Each wheel of a small rover is driven through a hub piece on its shaft. The shaft is 5 mm thick and has a 2 mm cross hole for a spring pin 10 mm long.

Measured outward from the hub's inner end, the pin's axis lies at 3 mm, and the wheel's web rests on the outer end at 6 mm. The printed nylon wheel has a hexagonal seat, 12.3 mm across flats, which grips the outer 5 mm. At the inner end is a ball bearing, whose inner ring is 6.9 mm across on the rear wheels and 8.5 mm on the front ones. The hub must not touch the bearing's outer parts. A wedged wheel puts 4.1 N m through it. Wheels come off often, in wet soil. Twenty a year.

The pin decides the material. Only 2.5 mm of it lies in the hub on each side of the shaft. At 4.1 N m each end pushes with 4.1 / (2 × 0.00375) = 547 N on 5 mm², which is about 110 N/mm². Nylon would crush; aluminium 6061-T6 holds.

Bar already drawn to a 12 mm hexagon saves all milling. It is sawn, faced, reamed to 5 mm and cross-drilled. The pin passes through two flats and ends 1 mm below each, so the wheel's seat keeps it from creeping out.

The inner 0.5 mm is turned down to a land of 6.8 mm. That touches only the inner ring of the smaller bearing, so one piece serves all four wheels. Both mouths of the bore are chamfered to help it on to the shaft.

The part in build123d (millimetres):

```python
"""Wheel hex. z points outward along the shaft; the hub's inner end lies at z = 3 and its outer end at z = 9."""

from build123d import *

HUB_FACE = 9
HEX_AF, HEX_L = 12, 6  # 12 mm wheel hexagon
SHAFT_D = 5
PIN_D = 2
BEARING_LAND = 6.8
LAND_H = 0.5
BORE_LEAD = 0.3
ADD = Mode.ADD
CUT = Mode.SUBTRACT
UP = (Align.CENTER, Align.CENTER, Align.MIN)
X, Y, Z = Vector(1, 0, 0), Vector(0, 1, 0), Vector(0, 0, 1)
SIDES = (-1, 1)


def aim(at, z_dir, x_dir=None):
    """A place whose z points along z_dir, and whose x lies as near x_dir as it can."""
    z_dir = Vector(z_dir).normalized()
    x_dir = Vector(x_dir or (Y if abs(z_dir.X) > 0.9 else X))
    return Location(Plane(Vector(at), x_dir - z_dir * x_dir.dot(z_dir), z_dir))


def barrel(start, direction, length, diameter, mode=ADD):
    """A boss, or with CUT a hole."""
    with Locations(aim(start, direction)):
        Cylinder(diameter / 2, length, align=UP, mode=mode)


def outline(plane, corners, radius=0):
    with BuildSketch(plane) as sketch:
        turn = sum(a[0] * b[1] - b[0] * a[1] for a, b in zip(corners, [*corners[1:], corners[0]]))
        Polygon(*(corners if turn > 0 else corners[::-1]), align=None)
        if radius:
            fillet(sketch.vertices(), radius)
    return sketch.sketch


def spin(profile, mode=ADD):
    """Revolves (radius, z) corners about z."""
    revolve(outline(Plane.XZ, profile), Axis.Z, mode=mode)


def lead_ins(start, end):
    """Chamfers both mouths of a shaft's bore."""
    for z, s in zip((end, start), SIDES):
        spin([(0, z), (SHAFT_D / 2 + BORE_LEAD, z), (0, z + s * (SHAFT_D / 2 + BORE_LEAD))], CUT)


HEX_Z, HEX_PIN = HUB_FACE - HEX_L, HUB_FACE - HEX_L / 2

with BuildPart() as hub:
    with BuildSketch(Plane.XY.offset(HEX_Z + LAND_H)):
        RegularPolygon(HEX_AF / 2, 6, major_radius=False)
    extrude(amount=HEX_L - LAND_H)
    barrel((0, 0, HEX_Z), Z, LAND_H, BEARING_LAND)
    barrel((0, 0, HEX_Z), Z, HEX_L, SHAFT_D, CUT)
    lead_ins(HEX_Z, HEX_Z + HEX_L)
    barrel((0, -HEX_AF, HEX_PIN), Y, 2 * HEX_AF, PIN_D, CUT)

result = hub.part
```
